Over the brake of a robot joint, a support is needed for a round drive board, an encoder reader and a slow bearing, and it must lead the board's 14 W down to the plate below. With that plate's top as z = 0, the plate has a centring step of 121.54 mm, 1.8 mm deep, and four M3 threads on a 114 mm circle at 20°; the brake fills 102 mm across up to z = 19, the bearing (35 × 44 × 5 mm) lies from 33 to 38 and is held from below by a collar, and the reader hangs from z = 33 on two M3 threads 8 mm apart at radius 35.5 mm and 157.5°. The board, 124 mm across with four M3 holes on a 114 mm circle at 0°, lies at z = 42 on a soft heat pad of 20 × 40 × 3.5 mm centred at radius 33 mm and −45°, leads rise at −22.5°, −112.5° and 157.5°, and 1000 are made yearly.

Heat and concentric seats both ask for metal in one piece. I turn a cup from 6061-T6 and mill windows into its wall, which leaves a 6 mm roof on four legs.

The legs are 32 mm wide and turned 12° from the board's screws, so all three sets of leads pass between them. The pad lies between two of them, which take most of the heat. With about 650 mm² of section over 33 mm these two add only about 0.3 K/W, or 4 K at 14 W. The roof lies 3 mm under the board and squeezes the 3.5 mm pad.

A lip of 121.6 mm bore centres the feet on the plate. The long M3 screws sink into the legs, with their heads below the board. The bearing's 44.02 mm seat leaves room for retaining compound and ends in a thin lip on top. The board rests on four seats only 6 mm wide, which keeps metal away from its tracks. The reader's screws are countersunk, clear of the board.

CAD program (FreeCAD, mm):

```python
"""Drive carrier 40. A roof on four legs over the brake: it holds the cable tube's bearing, the reader and the board, and leads the bridge's heat to the housing. The plate's top, z = 0 in the brief, lies at z = 114 here."""

import FreeCAD as App
import Part
from FreeCAD import Vector

PITCH = {2.5: 0.45, 3: 0.5, 4: 0.7, 5: 0.8, 6: 1}
CLEARANCE = {2.5: 2.9, 3: 3.4, 4: 4.5, 5: 5.5, 6: 6.6, 10: 11}
SUNK_HEAD = 2.24  # ISO 10642 head, in thread diameters
SINK = 0.1  # countersunk heads lie so far under their face
SEAT_PLAY = 0.02  # tube bearing in the carrier: H7, filled with retaining compound
INPUT_SHOULDER = 2
MAGNET_OVER = 2
PLATE_T = 7
BRAKE_PILOT = 1
RING_T = 2
RING_HUB = 4
RING_GAP = 0.6
RING_CLEAR = 0.7
RETAIN_W = 0.8
RETAIN_T = 1
READER_L = 11
READER_PITCH = 8
LEG_ANGLE, LEG_SCREW_ANGLE, LEG_THREAD, LEG_LIP_W, LEG_LIP_H = 12, 20, 5.5, 1.2, 1.5  # legs of the drive carrier
BOARD_GAP = 3
BOARD_BOSS = 6
PILLAR_TAP = 7.5
READER_ANGLE = 157.5

# housing and cap
bulkhead = 7
# strain wave gear
input_end = 63
# motor
stack = 25
winding = 6.5
# shaft, bearing, brake, encoders, board
brake_d = 102
brake_h = 20
screw_r = 57  # of the screws in plate, carrier and board
leg_screw = (3, 40, 4)  # thread, length, count
leg_w = 32
tube_bearing = (35, 44, 5)  # bore, outside, width
ring_d = 60
board_r = 62

rotor_z = input_end + INPUT_SHOULDER
stack_z = rotor_z + MAGNET_OVER
stack_top = stack_z + stack
motor_room = stack_top + winding + 1.5
deck = motor_room + bulkhead
plate_top = deck + PLATE_T
brake_z = plate_top - BRAKE_PILOT
motor_ring_z = brake_z + brake_h + RING_CLEAR
reader_z = motor_ring_z + RING_T + RING_HUB + RING_GAP / 2  # midway between the rings
output_ring_z = 2 * reader_z - motor_ring_z
roof_z = output_ring_z + RING_CLEAR
tube_bearing_top = roof_z + tube_bearing[2]
roof_top = tube_bearing_top + RETAIN_T
leg_r = brake_d / 2 + 0.6
board_z = roof_top + BOARD_GAP

ORIGIN = Vector(0, 0, 0)
Z = Vector(0, 0, 1)


def circle_of(r, count, z, start=0):
    return [App.Rotation(Z, start + k * 360 / count).multVec(Vector(r, 0, z)) for k in range(count)]


def half_section(*points):
    """The face of a turned shape through (r, z) points; a third number chamfers that corner."""
    outline = []
    for i, (r, z, *size) in enumerate(points):
        corner = Vector(r, 0, z)
        if size:
            for near in (points[i - 1], points[(i + 1) % len(points)]):
                way = Vector(near[0], 0, near[1]) - corner
                outline.append(corner + way * (size[0] / way.Length))
        else:
            outline.append(corner)
    return Part.Face(Part.makePolygon(outline + outline[:1]))


def drilled(p, d, depth):
    return Part.makeCylinder(d / 2, depth, p - Z * depth)


def tapped(p, d, depth):
    """A blind thread, drilled three pitches deeper."""
    return [drilled(p, d, depth), drilled(p, d - PITCH[d], depth + 3 * PITCH[d])]


def countersunk(p, d, depth):
    mouth, hole, clear = SUNK_HEAD * d / 2 + SINK, CLEARANCE[d] / 2, 0.15
    section = half_section((0, -depth), (hole, -depth), (hole, hole - mouth), (mouth + clear, clear), (0, clear))
    return section.revolve(ORIGIN, Z, 360).translated(p)


def leg_screws():
    return circle_of(screw_r, leg_screw[2], plate_top + leg_screw[1] - LEG_THREAD, LEG_SCREW_ANGLE)


def reader_screws(z):
    turn = App.Rotation(Z, READER_ANGLE)
    return [turn.multVec(Vector((ring_d + READER_L) / 2, side * READER_PITCH / 2, z)) for side in (1, -1)]


def carrier_cup():
    seat, lip, ledge = (tube_bearing[1] + SEAT_PLAY) / 2, board_r - LEG_LIP_W, screw_r - BOARD_BOSS / 2
    section = half_section((seat, roof_z, 0.3), (leg_r, roof_z), (leg_r, plate_top), (lip, plate_top), (lip, plate_top - LEG_LIP_H, 0.3), (board_r, plate_top - LEG_LIP_H),
                           (board_r, board_z, 0.3), (ledge, board_z), (ledge, roof_top), (seat - RETAIN_W, roof_top), (seat - RETAIN_W, tube_bearing_top), (seat, tube_bearing_top))
    # the seam lies in a window, clear of the legs and the board's seats
    return section.rotated(ORIGIN, Z, 45).revolve(ORIGIN, Z, 360)


carrier = carrier_cup()

windows = []
for z, start, width, height in ((deck, LEG_ANGLE, leg_w, roof_z - deck), (roof_top, 0, BOARD_BOSS, BOARD_GAP)):  # windows between the legs, and between the board's seats
    window = Part.makeBox(board_r, board_r, height, Vector(width / 2, width / 2, z))
    windows += [window.rotated(ORIGIN, Z, start + k * 90) for k in range(4)]
carrier = carrier.cut(windows).removeSplitter()

holes = []
for p in leg_screws():
    holes.append(drilled(p, CLEARANCE[3], leg_screw[1]))
    holes.append(Part.makeCylinder(3, leg_screw[1], p))
for p in reader_screws(roof_top):
    holes.append(countersunk(p, 3, roof_top - roof_z))
for p in circle_of(screw_r, 4, board_z):
    holes += tapped(p, 3, PILLAR_TAP)
carrier = carrier.cut(holes).removeSplitter()

result = carrier
Part.show(result)
```
